- A stop ring on the screw of a scissor jack, used in two places.
- Seat: a neck in the screw, 10.4 mm in diameter and 5 mm long, between 12 mm shoulders. The ring has to reach it over a 12 mm thread.
- First place: it pushes a block with a 12.3 mm bore outward as the empty jack is wound down; a light load until the jack is shut, then up to about 13 kN too.
- Second place: it stops the nut at full lift. The nut's face begins at 12.5 mm diameter; a full pull on the wrench presses it on the ring with about 13 kN.
- It turns with the screw and must not work loose, without service.
- Room: it passes between parts 21.8 mm apart.
- Greasy, sometimes damp; 400,000 a year.

The ring must be larger than 12 mm to go on and smaller than 12 mm to stay, so it has to change shape in place. Soft C10C allows that: it is cold formed as a plain ring, slipped over the thread and crimped into the neck by a six-sided die.

Crimped, it is 14 mm across flats, with its corners held to 15.6 mm. It stands proud of both the 12.3 mm bore and the 12.5 mm nut mouth, so it bears on solid faces, and it passes the 21.8 mm gap easily. Its 5 mm length fills the neck.

Inside, it grips 0.8 mm below the shoulders. That ring of contact is 28 mm², so 13 kN gives about 460 MPa. Soft C10C yields at that, so a full pull on the wrench could push the ring over the shoulder, which a test must settle.

The model, in OpenSCAD:

```openscad
// Collar.

$fn = 96;

COLLAR_AF = 14;
COLLAR_D = 15.6;
COLLAR_L = 5;
NECK_D = 10.4;

corner_r = COLLAR_AF / 2 / cos(30);

module collar() {
    linear_extrude(height = COLLAR_L)
        difference() {
            intersection() {
                rotate(30) circle(r = corner_r, $fn = 6);
                circle(d = COLLAR_D);
            }
            circle(d = NECK_D);
        }
}

collar();
```
